A glass lifter's head tilts on an axis that crosses its rotating shaft, so no pin can run through the middle. Each side needs its own short journal.

Distances are from the head's middle, outward along the tilt axis. The head's housing has its flank at 50.8 mm, with an M10 thread on the axis. A welded boss with a 30 mm bore runs from there to 98.5 mm. The boom's plain bush, 30 mm inside, spans 99.4 to 119.4 mm, and the ring that holds it ends at 119.9 mm. A 50 mm washer closes the outside.

The journal must go in from outside once the head is in place, and come out again for service. It carries up to 19 kN across its axis and turns slowly through 140°. Outdoors, 300 a year.

It is a hollow pin, pushed in from outside and held by one long M10 screw through an 11 mm bore into the housing. Undoing the screw alone doesn't free the head. Only 0.5 mm of the pin then stands out of the ring, all of it chamfer, and a plain bore would give a puller no hold. So the bore's outer end is drilled 12 mm, 20 mm deep, and tapped M14 for 15 mm, and a bolt screwed in there draws the pin. The M10 screw still passes, and the drill's point ends 1.6 mm short of the boss, where the bending is greatest.

The outside is 29.95 mm, which runs in the 30 mm bush and slides into the boss. The length is 69.6 mm, from the housing's flank to 0.5 mm beyond the bush's ring. The screw therefore clamps washer, pin and housing together, and the ring stays free to turn.

The load acts at the bush's middle, 10.9 mm outside the boss. That gives 19,000 × 10.9 = 207 N·m, about 80 MPa in bending, and 31 MPa in shear, or 35 MPa where the M14 thread thins the wall. Pressure in the bush is 19,000 / (30 × 20) = 32 MPa.

It is turned from 42CrMo4, harder than plain structural steel for a running surface, and zinc coated. Both ends have a 1 mm chamfer outside, to enter the bores.

The model, in FreeCAD:

```python
"""Tilt stub."""

import math
import FreeCAD as App
import Part
from FreeCAD import Vector

T8 = 7.94
CLEAR = {4: 4.5, 5: 5.5, 6: 6.6, 8: 9, 10: 11, 12: 13.5}
RUN = 0.05
NOSE_Y = 99
STUB_D = 30
HOUSING = 101.6
PULLER = (14, 15, 12, 20)  # M14 in the outer end: the thread and its depth, the drill and its depth


def tan(angle):
    return math.tan(math.radians(angle))


def profile(*corners):
    """Half of a turned piece's section: corners (radius, z), chamfered where a size follows."""
    spots = [Vector(corner[0], 0, corner[1]) for corner in corners]
    points = []
    for k, corner in enumerate(corners):
        here = spots[k]
        if len(corner) > 2:
            near = (spots[k - 1], spots[(k + 1) % len(spots)])
            points += [here + (other - here).normalize() * corner[2] for other in near]
        else:
            points.append(here)
    return Part.Face(Part.makePolygon(points + points[:1]))


NOSE_RING = T8 + 13
STUB_END = NOSE_Y + NOSE_RING + 0.5

# a bolt in the outer end's thread draws it out
r, bore = (STUB_D - RUN) / 2, CLEAR[10] / 2
thread, tapped, drill, drilled = PULLER
section = profile((bore, HOUSING / 2), (r, HOUSING / 2, 1), (r, STUB_END, 1), (thread / 2, STUB_END), (thread / 2, STUB_END - tapped), (drill / 2, STUB_END - tapped),
                  (drill / 2, STUB_END - drilled), (bore, STUB_END - drilled - (drill / 2 - bore) / tan(59)))

result = section.revolve(Vector(0, 0, 0), Vector(0, 0, 1), 360)
Part.show(result)
```
